Screws clamp, but they don't locate. At six screwed joints of a gripper, a small part around the screw must fix the position of two flat faces to each other: four between jaws and fingers, two between housing and robot plate.

- Each face has a seat of 9 H7, 2.1 mm deep, around the screw.
- Screws: M5 at the fingers, M6 at the plate. One part should suit both.
- The faces must always close fully.
- It must go in and out by hand when fingers are changed.
- Crosswise load: up to 940 N, shared by two, should the clamping slip.
- Dry workshop, frequent handling; 3,600 a year.

A plain ring does all of this and leaves the screw in the middle of the joint. It is 8.97 mm outside, 0.03 mm under the seat, so it slides in by hand and still locates well.

The two seats together are 4.2 mm deep. At 4 mm the ring leaves 0.2 mm free, so the faces meet before the ring does.

The bore of 6.4 mm clears an M6 screw and therefore an M5 as well, and one part serves all six places. The wall is then nearly 1.3 mm. With 470 N on one ring, the shear is 470 / 31 mm² = 15 MPa.

Turned stainless 303 doesn't rust from handling and needs no coating that would spoil the fit. Chamfers of 0.3 mm at both ends help it into the seats either way round.

The part in CadQuery (millimetres):

```python
"""Centring sleeve."""

import cadquery as cq

BREAK = 0.3  # chamfer on the outer edge of each end
FINE_PLAY = 0.03
SLEEVE_D = 9
SLEEVE_BORE = 6.4
SLEEVE_L = 4

outside = SLEEVE_D - FINE_PLAY

result = (
    cq.Workplane("XY")
    .circle(outside / 2)
    .extrude(SLEEVE_L)
    .faces("<Z or >Z")
    .edges()
    .chamfer(BREAK)
    .faces(">Z")
    .workplane()
    .hole(SLEEVE_BORE)
)
```
